Design the driven gear on the slewing axis of a welding robot. It sits on the hollow input of a reducer, which has a 104 mm spigot and six M5 threads on an 86 mm circle, and a fixed 60 mm cable sleeve passes through its middle. A pinion of module 2 with 26 teeth, 18 mm wide, drives it at 110 mm centre distance; the chamber round it is 184 mm across. It transmits up to 62 N m at 1,310 rpm in grease, reversing constantly. We make 300 a year and can't grind tooth flanks.

The centre distance fixes the tooth count: 2 x 110 / 2 − 26 = 84. The gear is then 172 mm over its teeth and clears the chamber by 6 mm.

It is 14 mm wide, so the pinion overhangs by 2 mm at each side and small height errors don't matter. The tooth force is 62 / 0.084 = 740 N, or about 60 MPa at the tooth root. Wear therefore matters more than strength, and 16MnCr5 is hobbed and then case-hardened.

The flanks stay as hobbed, so the teeth are cut 0.1 mm thin to leave room for runout after hardening. The 104 mm seat, 3 mm deep, is ground afterwards, because it centres the gear. A grinding wheel can't cut a sharp corner, and the radius left there would hold a square-edged spigot off the floor. The seat therefore has a groove at its foot, 1 mm wide and 0.3 mm deep, turned before hardening; with the 0.5 mm lead-in, that leaves 1.5 mm of ground seat to centre on. A 66 mm bore leaves 3 mm round the sleeve. Six 5.5 mm holes take the screws.

The part in FreeCAD (millimetres):

```python
"""Centre gear."""

import math
import FreeCAD as App
import Part
from FreeCAD import Vector

CLEAR = {3: 3.4, 4: 4.5, 5: 5.5, 6: 6.6, 8: 9, 10: 11, 12: 13.5, 16: 18}  # ISO 273 clearance holes
LEAD = 0.5  # lead-in of bores and shaft ends


def polar(r, angle):
    return Vector(r * math.cos(math.radians(angle)), r * math.sin(math.radians(angle)), 0)


HUB_SCREWS = 6
GEAR_MODULE = 2
GEAR_TEETH = 84
BACKLASH = 0.1
GEAR_WIDE = 14
GEAR_SEAT = 3
GEAR_SEAT_D = 104
GEAR_GROOVE = (1, 0.3)  # width and depth of the groove at the seat's foot, where the grinding wheel runs out
GEAR_BORE = 66
GEAR_PCD = 86


def involute(teeth):
    """The outline of a 20 degree spur gear, with a tooth on +x."""
    pitch = GEAR_MODULE * teeth / 2
    base, root, tip = pitch * math.cos(math.radians(20)), pitch - 1.25 * GEAR_MODULE, pitch + GEAR_MODULE

    def roll(r):
        a = math.acos(min(base / r, 1))
        return math.tan(a) - a

    def half(r):
        return math.degrees((math.pi * GEAR_MODULE / 2 - BACKLASH) / (2 * pitch) + roll(pitch) - roll(r))

    def spline(points):
        curve = Part.BSplineCurve()
        curve.interpolate(points)
        return curve.toShape()

    radii = [root + (tip - root) * k / 5 for k in range(6)]
    edges = []
    for k in range(teeth):
        at, step = 360 * k / teeth, 360 / teeth
        edges += [spline([polar(r, at - half(r)) for r in radii]),
                  Part.Arc(*(polar(tip, at + s * half(tip)) for s in (-1, 0, 1))).toShape(),
                  spline([polar(r, at + half(r)) for r in radii[::-1]]),
                  Part.Arc(polar(root, at + half(root)), polar(root, at + step / 2), polar(root, at + step - half(root))).toShape()]
    return Part.Face(Part.Wire(edges))


gear = involute(GEAR_TEETH).extrude(Vector(0, 0, GEAR_WIDE))

# Stepped bore from the seat's side, with a lead-in at its mouth
gear = gear.cut(Part.makeCylinder(GEAR_BORE / 2, GEAR_WIDE + 2, Vector(0, 0, -1)))
gear = gear.cut(Part.makeCylinder(GEAR_SEAT_D / 2, GEAR_SEAT - GEAR_GROOVE[0] + 1, Vector(0, 0, -1)))
gear = gear.cut(Part.makeCylinder(GEAR_SEAT_D / 2 + GEAR_GROOVE[1], GEAR_GROOVE[0], Vector(0, 0, GEAR_SEAT - GEAR_GROOVE[0])))
gear = gear.cut(Part.makeCone(GEAR_SEAT_D / 2 + LEAD, GEAR_SEAT_D / 2, LEAD))

# Clearance holes for the hub's screws
for k in range(HUB_SCREWS):
    at = polar(GEAR_PCD / 2, 360 * k / HUB_SCREWS)
    gear = gear.cut(Part.makeCylinder(CLEAR[5] / 2, GEAR_WIDE + 2, at - Vector(0, 0, 1)))

result = gear
Part.show(result)
```
